A wooden grip, 165 mm long and 45 mm in diameter, spins on this rod at the end of a grill's crank. The rod is fixed in a crank arm 9.53 mm thick, whose back must stay flat, and at its free end an M8 x 30 countersunk screw holds a cap 17 mm thick that keeps the grip on. Arm and grip are bored to suit the rod. The hand pushes with up to 110 N at the middle of the grip, outdoors in all weathers. Make 150 a year.

Stainless 304 bright bar of 16 mm needs only sawing, drilling and tapping, and its drawn surface is smooth enough for wood to turn on.

- **Diameter:** the push bends the rod at the arm's face with 110 N x 83 mm = 9.1 N m, or 23 MPa. The 16 mm also leaves thick wood around the bore and a 4 mm wall around the M8 thread.
- **Length:** 175.53 mm is the arm's thickness, the grip and 0.5 mm of play at each end. The cap tightens against the rod, not against the grip, so the grip stays free.
- **Thread:** M8, 21 mm deep, for the 13 mm of screw that comes through the cap.

The other end is plain. It is welded at the back of the arm and dressed flush.

The model, in CadQuery:

```python
"""Crank rod."""

import cadquery as cq

HEAVY = 9.53
TAP_DRILL, TAP_DEPTH, TAP_ROOM = {3: 2.5, 4: 3.3, 5: 4.2, 6: 5, 8: 6.8, 10: 8.5}, {6: 14, 8: 21, 10: 21}, 5  # by metric thread
GRIP_L = 165
ROD_D = 16
GRIP_PLAY = 0.5
CRANK_ROD_L = HEAVY + GRIP_L + 2 * GRIP_PLAY
d = ROD_D
length = CRANK_ROD_L
thread = 8

rod = (
    cq.Workplane("XY")
    .circle(d / 2)
    .extrude(length)
    .faces(">Z")
    .workplane()
    .hole(thread, TAP_DEPTH[thread])
    .faces(">Z")
    .workplane()
    .hole(TAP_DRILL[thread], TAP_DEPTH[thread] + TAP_ROOM)
)

result = rod
```
